This is the lower goods compartment of a hotel robot, and it is weighed with its contents, so it may touch nothing but its four load cells. It takes 10 kg and parcels of 280 × 350 × 210 mm, behind a separate lip 15 mm high that is stuck into its mouth. From the middle of the mouth's floor edge, the cells (34 mm square) sit at x = ±120, 44.4 and 359.4 mm back, on a plate 10 mm below that edge. Jambs stand at x = ±168.5 beside the mouth and uprights at ±167 further back. Door motors hang down to 255 mm above the floor, and a brace stands 421 mm back. Three 5.5 mm screw shoulders at x = 0 and ±120, 271 mm up, keep it from being lifted out. They stand on an apron 4 mm behind the mouth's face at that height, and the upper compartment's flange begins 287 mm up. A camera with a 16 mm barrel looks in from above, 137 mm back. Spills get wiped out; 2,000 a year.

A seamless tub is easiest to wipe, so it is moulded in one piece from ABS. Inside it is 320 mm wide, 250 high and 411 deep, which leaves a 235 mm opening above the lip. The walls are 3.5 mm.

It leaves the mould through its mouth, so all walls taper by 0.5 degrees. The tub is set leaning back by the same angle, which brings the floor level. Corners of 12 mm along the sides and 5 mm at the back leave no dirt traps.

A 3 mm flange round the mouth hides the gap to the frame. It is 334 mm wide, 1.5 mm clear of each jamb. Its three holes are 7.5 mm for 5.5 mm shoulders, so there is 1 mm of air all round and the screws carry no weight.

The 17 mm camera hole lies across the mould's pull. It is drilled afterwards, which saves a slide.

The part in CadQuery (millimetres):

```python
"""Lower liner."""

import cadquery as cq

wall = 3
draft = 0.5
cove = wall / 2  # inside corners between moulded walls
medium = 3
sill_top = 272
floor_z = sill_top - wall - medium
floor_top = floor_z + medium
bay_w, bay_depth, bay_r, bay_y, liner_wall = 320, 411, 12, -207, 3.5
lip_h = 15
cell_h = 6.5
lower_bay_z = floor_top + cell_h + liner_wall
lower_bay_h = 235 + lip_h
liner_joint_z = 564
liner_screw_xs = (-120, 0, 120)
lower_liner_screw_z = 550
shoulder_d = 5.5
liner_air = 1
camera_y = -70
camera_hole = 17
upright_x = 167


def front(y, datum=0):
    """Upright plane at y that looks forward, with x and the height above the floor as coordinates, on a piece whose origin is datum high."""
    return cq.Workplane("XZ", origin=(0, y, -datum))


def liner_body(bay_h, grow):
    """The room of a bay, grown on all sides. Origin: the middle of the mouth's lower edge."""
    mouth = cq.Sketch().rect(bay_h + 2 * grow, bay_w + 2 * grow).vertices().fillet(bay_r + grow)
    return (
        cq.Workplane("ZX", origin=(0, 0, bay_h / 2))
        .placeSketch(mouth)
        .extrude(bay_depth + grow, taper=draft)
        .faces(">Y")
        .edges()
        .fillet(5 + grow)
    )


def liner(bay_z, bay_h, flange, screw_z):
    """A tub that stands on four load cells and touches nothing else; its shoulder screws only keep it from being lifted out."""
    bottom, top = flange
    rim = (
        front(wall, bay_z)
        .center(0, (bottom + top) / 2)
        .rect(2 * upright_x, top - bottom)
        .extrude(wall)
        .edges("|Y")
        .fillet(3)
    )
    tub = liner_body(bay_h, liner_wall).union(rim)
    rim_back = tub.faces("|Y").faces(">Y[1]").val()
    tub = tub.newObject(rim_back.innerWires()[0].Edges()).fillet(cove)
    tub = tub.cut(liner_body(bay_h, 0))

    screw_holes = (
        front(0, bay_z)
        .pushPoints([(x, screw_z) for x in liner_screw_xs])
        .circle(shoulder_d / 2 + liner_air)
        .extrude(5, both=True)
    )
    camera = (
        cq.Workplane("XY", origin=(0, camera_y - bay_y, bay_h))
        .circle(camera_hole / 2)
        .extrude(8, both=True)
    )
    return tub.cut(screw_holes).cut(camera)


result = liner(lower_bay_z, lower_bay_h, (sill_top, liner_joint_z), lower_liner_screw_z)
```
